A robot's front hood has a top plate and two front panels that meet at the centre line. One piece must tie all three together, cover the seam and take bumps.

Datum: on the ground below the robot's middle; x forward, y left, z up, mm.

- Top plate: upper face at z 59, front edge at x 145, set back to x 142 over the middle 47.
- Front panels: outer faces at x 145, top edges at z 56, lower edges at z 7, with a 1 mm seam at y 0. Each has an M3 screw at y ±14, z 31.
- A sensor carrier hangs from two M3 screws through the top plate at x 126 and 136, y 0.
- A box on the robot's body has its front face at x 117.
- Bumps: 50 N backward, anywhere on the front.

Make one a year, for use in damp air.

An angle over the hood's front edge reaches all three pieces at once. It is 3 mm black acrylic, laser-cut and bent hot, 46 mm wide to fit the set-back in the top plate with 0.5 mm at each side. That set-back also makes room for the bend's 3 mm inside radius.

The top leg is 30.5 mm long and stops 0.5 mm short of the box. Two holes in it take the carrier's screws, so the same screws clamp strip and top plate.

The front leg is 55 mm long and ends 7 mm above the ground, level with the panels' lower edges. A 47 mm leg would leave the lowest 8 mm of the seam open. Its two holes take the panels' screws, one on each side of the seam. If the panels gave no support, a bump at the lower edge would make 50 x 53.5 / (46 x 3² / 6) = 39 MPa in the bend, about 50 with its curvature. Acrylic breaks near 70.

The model, in build123d:

```python
"""Hood strip. Joins the front panels to each other and to the top plate.

The origin is the strip's heel, at x 148, y 0, z 62 from the brief's datum. Here x runs backward and z down.
"""

from build123d import *

WALL = 3
M3_CLEAR = 3.4
BODY_L = 200
FLOOR_Z = 56
HALF_L = BODY_L / 2
NOSE_D = 17
NOSE_X = HALF_L + NOSE_D
HOOD_FRONT = 145
HOOD_PLAY = 0.5  # round the hot-bent pieces
HOOD_TOP = FLOOR_Z + WALL
STRIP_W, STRIP_BOTTOM = 46, 7  # level with the front panels' lower edges
STRIP_SCREW_XS, STRIP_SCREW_Y, STRIP_SCREW_Z = (126, 136), 14, 31
SIDES = (-1, 1)
AHEAD = (1, 0, 0)


def nearest(sketch, *points):
    return [sketch.vertices().sort_by_distance((*p, 0))[0] for p in points]


def angle_section(foot, leg, thickness):
    """An angle with its heel at the origin, bent at an inside radius of one thickness."""
    with BuildSketch(Plane.XZ) as section:
        Polygon((0, 0), (foot, 0), (foot, thickness), (thickness, thickness), (thickness, leg), (0, leg), align=None)
        fillet(nearest(section, (thickness, thickness)), thickness)
        fillet(nearest(section, (0, 0)), 2 * thickness)
    return section.sketch


STRIP_HEEL = (HOOD_FRONT + WALL, HOOD_TOP + WALL)
STRIP_LEGS = (STRIP_HEEL[0] - NOSE_X - HOOD_PLAY, STRIP_HEEL[1] - STRIP_BOTTOM)

section = angle_section(*STRIP_LEGS, WALL)
with BuildPart() as part:
    extrude(section, STRIP_W / 2, both=True)
    with Locations([(STRIP_HEEL[0] - x, 0, WALL) for x in STRIP_SCREW_XS]
                   + [Plane((WALL, side * STRIP_SCREW_Y, STRIP_HEEL[1] - STRIP_SCREW_Z), z_dir=AHEAD) for side in SIDES]):
        Hole(M3_CLEAR / 2, WALL)

result = part.part
```
